This plate finishes the hose socket on a console's wall and keeps the socket's latch in place. Datum: the socket's centre on the wall, x across, z up, y outward. The wall is bowed to a radius of 626 mm.

A plug 46.2 x 11.2 mm, with bevelled lower corners, enters at the centre. Above it a latch tab 8 mm wide comes out; at rest its top must stop at z = 13.5. The latch pivots on a 3 mm pin at z = 8.9, in bearings that are open toward you. The pin's ends reach x = ±5.6, and a 50 N pull on the hose presses them outward. The socket has pilots for 2.2 mm screws, with heads 4.2 x 1.8 mm, at (±29.6, 0) and (±11.5, 12.5). Stay within x = ±35 and z = -11 to 23: the rim of the power switch starts at x = -35.5. We build 20,000 a year.

The plate is a visible face and also a bearing cap, so it is moulded in ABS, 68 x 30 mm and 3.3 mm thick at the centre. Its back follows the wall's bow and leaves no gap at the ends.

The plug's opening is 47.2 x 12.2 mm at the face and narrows inward by 4° a side, which guides the plug in. The latch window joins it. At 8.6 mm wide, it leaves 1.3 mm of each pin end behind solid plate. Its top edge at z = 13.5 is the tab's stop.

Each pin end presses with 25 N, about 6.5 mm inboard of a screw. The weakest section is the 6.5 x 3.3 mm bridge over the latch window: 163 / 11.8 = 14 MPa, still low for ABS. The screw heads sit in 4.6 mm counterbores with 1.6 mm of plate under them. The mould opens straight off the wall, with no slides.

CAD program (FreeCAD, mm):

```python
"""Socket cover."""

import math
import FreeCAD as App
import Part
from FreeCAD import Vector

CONSOLE_W, BOW_R = 148, 630  # at the tub's rim; the long sides are bowed
DRAFT = 1
SLOPE = math.tan(math.radians(DRAFT))
RIM_Z = 65.5
TOP_Z = 73
SHELL_INSET = 3.9
SMALL_CLEAR_D = 2.5
SOCKET_Z = 47
NOSE_W = 46
NOSE_H = 11
PLAY = 0.2
COVER_W, COVER_LOW, COVER_HIGH, COVER_T = 68, -10, 20, 3.3
SOCKET_SCREWS = [(side * x, z) for x, z in ((29.6, 0), (11.5, 12.5)) for side in (-1, 1)]  # the inner pair takes the hook's pull
HOOK_W = 8
HOOK_PIVOT = (-1.7, 8.9)

OUT = Vector(0, 1, 0)


def rounded_outline(corners, y, inset=0):
    """A flat wire at y through corners (x, z) or (x, z, radius), set in by inset."""
    points, ends, edges = [Vector(c[0], y, c[1]) for c in corners], [], []
    for k, corner in enumerate(corners):
        p, r = points[k], corner[2] - inset if len(corner) > 2 else 0
        a = (points[k - 1] - p).normalize()
        b = (points[(k + 1) % len(points)] - p).normalize()
        half = a.getAngle(b) / 2
        middle = (a + b).normalize()
        p = p + middle * (inset / math.sin(half))
        reach = r / math.tan(half)
        ends.append((p + a * reach, p + middle * (r / math.sin(half) - r), p + b * reach, r))
    for k, (start, middle, end, r) in enumerate(ends):
        edges.append(Part.LineSegment(ends[k - 1][2], start).toShape())
        if r > 0:
            edges.append(Part.Arc(start, middle, end).toShape())
    return Part.Wire(edges)


def peg(d, start, length, draft=0.5):
    """A round pin, d across at its start, that widens outward by its draft."""
    wide = d / 2 + length * math.tan(math.radians(draft))
    return Part.makeCone(d / 2, wide, length, start, OUT)


def tapered(corners, y0, y1, draft):
    """The outline drawn out from y0 to y1, narrowing by its draft."""
    inset = abs(y1 - y0) * math.tan(math.radians(draft))
    return Part.makeLoft([rounded_outline(corners, y0), rounded_outline(corners, y1, inset)], True, True)


def plate(bounds, r):
    x0, x1, z0, z1 = bounds
    return [(x0, z0, r), (x1, z0, r), (x1, z1, r), (x0, z1, r)]


def wall_radius(z):
    """The bow of the upper shell's long walls, which narrow upward."""
    return BOW_R - SHELL_INSET + (RIM_Z - z) * SLOPE


def shell_block(high=TOP_Z, low=10):
    """The upper shell's form behind its far wall, which narrows upward."""
    return Part.makeCone(wall_radius(low), wall_radius(high), high - low, Vector(0, CONSOLE_W / 2 - BOW_R, low))


# the socket's place on the upper shell's far wall, y pointing out
SOCKET = App.Placement(
    Vector(0, CONSOLE_W / 2 - BOW_R + wall_radius(SOCKET_Z), SOCKET_Z),
    App.Rotation(Vector(1, 0, 0), DRAFT),
)


def nose_outline(grow=0):
    """The plug seen end on; its bevelled lower corners are the key."""
    w, h, key = NOSE_W / 2 + grow, NOSE_H / 2 + grow, 2.5 + grow * 0.6
    return [(key - w, -h), (w - key, -h), (w, key - h), (w, h, 2 + grow), (-w, h, 2 + grow), (-w, key - h)]


COVER_SEAT = 1.6
TAB_TOP = HOOK_PIVOT[1] + 4.6
COVER_SEATS = [Vector(x, COVER_SEAT - x * x / 2 / BOW_R, z) for x, z in SOCKET_SCREWS]  # they follow the wall's bow

cover = tapered(plate((-COVER_W / 2, COVER_W / 2, COVER_LOW, COVER_HIGH), 6), -1.5, COVER_T, 2)
cover = cover.makeFillet(1, [e for e in cover.Edges if abs(e.CenterOfMass.y - COVER_T) < 1e-4])
cover = cover.cut(shell_block().transformed(SOCKET.inverse().toMatrix()))
for seat in COVER_SEATS:
    cover = cover.cut(peg(4.6, seat, COVER_T, 2))
    cover = cover.cut(Part.makeCylinder(SMALL_CLEAR_D / 2, COVER_T, seat, -OUT))
cover = cover.cut(tapered(nose_outline(PLAY + 0.4), COVER_T, -1.5, 4))
# the hook's window; the tab rests against its top, so that the spring keeps its preload
window_w = HOOK_W + 2 * PLAY + 0.2
cover = cover.cut(Part.makeBox(window_w, 8, 9.6, Vector(-window_w / 2, -4, TAB_TOP - 9.6)))

result = cover
Part.show(result)
```
